- The inside of a drone propeller blade's thick half. The blade's skin, PA6-GF30, is moulded over it.
- Datum: hinge axis at the root's underside; x outward, y forward, z up.
- A bronze bush, 14 mm outside and 13.5 mm long, stands on the axis.
- Finished root: 16 mm radius, 13.5 mm thick.
- Finished blade, as leading edge (y, z), trailing edge (y, z), thickness, camber (the mean line's rise at mid-chord):
  - x 30: (17, 9.5), (-22.5, 4), 10.5, 0.3
  - x 92: (24.5, 15.5), (-44.5, -7.5), 8.5, 2.3
  - x 160: (23.5, 15.5), (-41.5, -4), 7.4, 2
  - x 240: (21.5, 15), (-37.5, -0.5), 6.5, 1.9
- The finished blade pulls on the bush with 4.8 kN, so it may have no voids.
- The skin's melt must not push the core against the mould.
- 2,000 a year.

A root 13.5 mm thick, moulded in one go, would shrink into voids. The core splits that thickness into layers that each cool soundly: 5.9 mm at the eye, with roughly 4 mm of skin above and below. It is the same PA6-GF30 as the skin, so the two fuse when the skin is moulded over the hot core.

It is injection moulded round the bush. The eye has a 12.5 mm radius, which leaves 3.5 mm of skin round the rim. Outboard, the core follows the blade's twist and thins from 5.5 mm to 2.2 mm at x = 240, where the blade itself is only 6.5 mm thick.

Three pairs of cones, near x = 88, 156 and 236, point up and down to about 0.4 mm from the finished surface. They keep the melt from pressing the core against a wall. A small flat on the inboard rim is where the gate is cut off.

The model, in CadQuery:

```python
"""Blade core."""

import cadquery as cq

hinge_x, root_r = 40, 16
root_t = 13.5
bush_d = 14
prop_d = 1092  # 43 inch
blade_long = prop_d / 2 - hinge_x
blade_rows = [
    (2, 14.5, 7, -14, 7, 10, 0, 7),
    (15, 15.5, 8, -17, 6, 10.5, 0, 6.5),
    (30, 17, 9.5, -22.5, 4, 10.5, 0.3, 5),
    (50, 19.5, 12, -30, 0, 10.5, 0.8, 3),
    (70, 22, 14, -38, -4.5, 9.5, 1.8, 2),
    (92, 24.5, 15.5, -44.5, -7.5, 8.5, 2.3, 1.2),
    (120, 24.5, 15.5, -43.5, -6, 8, 2.2, 1),
    (160, 23.5, 15.5, -41.5, -4, 7.4, 2, 1),
    (240, 21.5, 15, -37.5, -0.5, 6.5, 1.9, 1),
    (320, 18.5, 13.8, -32.5, 1.3, 5.5, 1.7, 0.8),
    (400, 15, 12.5, -27.5, 3.8, 4.5, 1.4, 0.8),
    (460, 12, 11.3, -22, 6, 3.5, 1.1, 0.8),
    (490, 8, 10.2, -17.5, 7, 2.6, 0.7, 0.8),
    (blade_long, 1, 9, -13.5, 7.5, 1.8, 0.3, 0.8),
]
gate_flat = 0.4  # on the inboard rim, where the gate is cut off
core_t, eye_t, core_inset, core_nose, core_from = 5.5, 5.9, 3.5, 30, 0.1
core_rows = [(0.85, core_t), (0.85, core_t), (0.82, core_t), (0.76, core_t), (0.7, 4.8), (0.62, 4), (0.58, 3.5), (0.55, 3), (0.5, 2.2)]  # for each of the blade's first rows: share of the chord at which it ends, thickness
pip_rows, pip_inboard, pip_d, pip_tip, pip_play = (5, 7, 8), 4, 4, 0.8, 0.4  # points that keep the first shot off the second mould's walls


def airfoil(x, nose_y, nose_z, tail_y, tail_z, thick, camber, land):
    """One curve from the trailing edge round the nose and back, closed by the rounded trailing land."""
    points = []
    for w in (k / 7 for k in range(-7, 8)):
        u = w * w
        half = w * ((thick - land / 2) * (1 - u) * (1.6 - 1.05 * u) + land / 2)
        points.append(cq.Vector(x, nose_y + (tail_y - nose_y) * u, nose_z + (tail_z - nose_z) * u + 4 * camber * u * (1 - u) + half))
    skin = cq.Edge.makeSpline(points, parameters=list(range(len(points))))
    tail = cq.Edge.makeSpline([points[-1], cq.Vector(x, tail_y - land / 12, tail_z), points[0]], parameters=[0, 1, 2])
    return cq.Wire.assembleEdges([skin, tail])


def root_outline(z, inset, nose):
    r = root_r - inset
    return (
        cq.Workplane("XY", origin=(0, 0, z))
        .moveTo(0, r)
        .threePointArc((-r, 0), (0, -r))
        .ellipseArc(nose, r, -90, 90)
        .close()
        .val()
    )


def on_mean_line(row, u):
    x, nose_y, nose_z, tail_y, tail_z, thick, camber, land = row
    return nose_y + (tail_y - nose_y) * u, nose_z + (tail_z - nose_z) * u + 4 * camber * u * (1 - u)


core_z = blade_rows[0][2]
core_stations = [(row[0], *on_mean_line(row, core_from), *on_mean_line(row, end), thick, row[6] * (end - core_from) ** 2, thick / 2) for row, (end, thick) in zip(blade_rows, core_rows)]

eye = cq.Solid.makeLoft([root_outline(core_z + k * eye_t / 2, core_inset + abs(k) / 10, core_nose - abs(k)) for k in (-1, 0, 1)], True)
blade = cq.Solid.makeLoft([airfoil(*row) for row in core_stations], True)
core = cq.Workplane(obj=eye).union(cq.Workplane(obj=blade))

for row in (blade_rows[k] for k in pip_rows):
    foot = cq.Vector(row[0] - pip_inboard, *on_mean_line(row, 0.25))
    for up in (1, -1):
        pip = cq.Solid.makeCone(pip_d / 2, pip_tip / 2, row[5] / 2 - pip_play, foot, cq.Vector(0, 0, up))
        core = core.union(cq.Workplane(obj=pip))

core = core.cut(cq.Workplane("XY").circle(bush_d / 2).extrude(root_t))
core = core.cut(
    cq.Workplane("XY", origin=(gate_flat + core_inset - 2 * root_r, 0, 0))
    .box(root_r, root_r, root_t, centered=(False, True, False))
)

result = core
```
